- The link between a robot arm's shoulder joint and elbow joint.
- It stands between two coaxial mouths whose faces are 142 mm apart. Datum: the shoulder's mouth face.
- Shoulder mouth: bore 84 mm, 10 deep; joint 98 mm across; twelve radial M5 cone-point screws, 30° apart from 15°.
- Elbow mouth: bore 72 mm, 10 deep; joint 86 mm across; eight such screws, 45° apart from 22.5°.
- In both, the first and last screws stand 3° nearer 0°. Screw axes lie 4.5 mm inside the face, and tightening must pull the faces together. A slot for a 5 mm pin lies at 180°, the pin's axis 4 mm inside.
- Load: 107 N m, in bending or twist.
- Wires with their plugs pass through. Outside: splashes, wiped daily.
- 600 a year.

Bending decides the middle and the two mouths decide the ends. A tube of 71 mm with a 3 mm wall has a section modulus of 10,450 mm³, so 107 N m gives 10 MPa. That is far below what 6061-T6 bears, and the bore, 60 mm at its narrowest, leaves ample room for plugs.

Both ends flare out to their joints' 98 and 86 mm in a concave sweep, which leaves no flat ledge for milk. I turn the piece whole from thick-walled tube. Both spigots and the shoulders between them are then cut on one piece, with no weld to distort them.

The spigots are 83.96 and 71.96 mm, 9 mm long, with walls of 6 mm under the screws. Their conical seats lie 4 mm inside the mouths, 0.5 mm nearer the face than the screws. Each cone therefore bears on the far flank and draws the shoulder onto the mouth. A 5 mm hole at each end takes the drive pin.

The model, in OpenSCAD:

```openscad
// Upper arm tube.

$fn = 96;

UPPER_ARM = 270;  // J2 to J3
UPPER_ARM_D = 71;
TUBE_WALL = 3;
SPIGOT_L = 9;
SPIGOT_WALL = 6;
MOUTH_WALL = 7;
COUPLING_SCREW_TIP = 1.25;  // ISO 4027, M5: the flat of the 90 degree point
COUPLING_AT = 4.5;  // the screws behind the mouth's face
COUPLING_DIP = 2;  // their tips under the spigot's skin
COUPLING_DRAW = 0.5;  // the seats lie nearer the face than the screws, by more than both drill jigs stray
DRIVE_PIN = 5;
DRIVE_PIN_AT = 4;
SPIGOT_PLAY = 0.04;
LEAD = 0.5;  // lead-in chamfers

// One size of joint: housing diameter, axis to the branch's face, screws of a coupling
LARGE = [98, 68, 12];  // Shoulder
MEDIUM = [86, 60, 8];  // Elbow

function housing_r(j) = j[0] / 2;
function branch(j) = j[1];
function screws(j) = j[2];
function mouth_r(j) = housing_r(j) - MOUTH_WALL;
function spigot_r(j) = mouth_r(j) - SPIGOT_PLAY / 2;

UPPER_TUBE = UPPER_ARM - branch(LARGE) - branch(MEDIUM);

eps = 0.1;
arc_steps = 24;

// Angles of the radial screws; one pair stands closer, so that a coupling fits one way only.
function coupling(j) = let (n = screws(j))
    [for (k = [0 : n - 1]) (k + 0.5) * 360 / n + (k == 0 ? -3 : k == n - 1 ? 3 : 0)];

// One end of a link tube from its tip inward, with the coupling's face at z = 0: outside, inside.
function link_outside(j, d) =
    let (
        r = housing_r(j),
        radius = r - d / 2 + 6,
        run = sqrt(radius * radius - 36),
        sweep = acos(6 / radius)
    )
    concat(
        [
            [spigot_r(j) - LEAD, -SPIGOT_L],
            [spigot_r(j), LEAD - SPIGOT_L],
            [spigot_r(j), 0],
            [r, 0],
            [r, 2]
        ],
        [for (i = [1 : arc_steps]) let (a = sweep * (1 - i / arc_steps))
            [d / 2 + radius * (1 - cos(a)), 2 + run - radius * sin(a)]]
    );

function link_inside(j, d) =
    let (bore = d / 2 - TUBE_WALL, neck = mouth_r(j) - SPIGOT_WALL)
    [
        [neck + LEAD, -SPIGOT_L],
        [neck, LEAD - SPIGOT_L],
        [neck, 0],
        [bore, 3 * abs(neck - bore)]
    ];

function reversed(points) = [for (i = [len(points) - 1 : -1 : 0]) points[i]];
function far(points, length) = [for (p = points) [p[0], length - p[1]]];

// For a cone-point screw: pilot hole and 90 degree countersink, looking outward along z.
module cone_seat(tip, dip, draw) {
    pilot = tip + 2 * draw - 0.15;
    depth = dip + 0.5;
    sink = tip + 2 * (dip + draw);
    rotate_extrude()
        polygon([
            [0, -depth],
            [pilot / 2, -depth],
            [pilot / 2, (pilot - sink) / 2],
            [sink / 2 + 0.3, 0.3],
            [0, 0.3]
        ]);
}

// The conical seats and the drive pin's hole of a spigot, in the frame of the mouth that takes it.
module spigot_holes(j) {
    for (a = coupling(j))
        rotate([0, 0, a])
            translate([spigot_r(j), 0, COUPLING_DRAW - COUPLING_AT])
                rotate([0, 90, 0])
                    cone_seat(COUPLING_SCREW_TIP, COUPLING_DIP, COUPLING_DRAW);

    rotate([0, 0, 180])
        translate([spigot_r(j) - 8, 0, -DRIVE_PIN_AT])
            rotate([0, 90, 0])
                cylinder(d = DRIVE_PIN, h = 8 + eps);
}

module link_tube(lower, upper, d, length) {
    difference() {
        rotate_extrude($fn = 240)
            polygon(concat(
                link_outside(lower, d),
                far(reversed(link_outside(upper, d)), length),
                far(link_inside(upper, d), length),
                reversed(link_inside(lower, d))
            ));

        spigot_holes(lower);
        translate([0, 0, length])
            rotate([180, 0, 0])
                spigot_holes(upper);
    }
}

link_tube(LARGE, MEDIUM, UPPER_ARM_D, UPPER_TUBE);
```
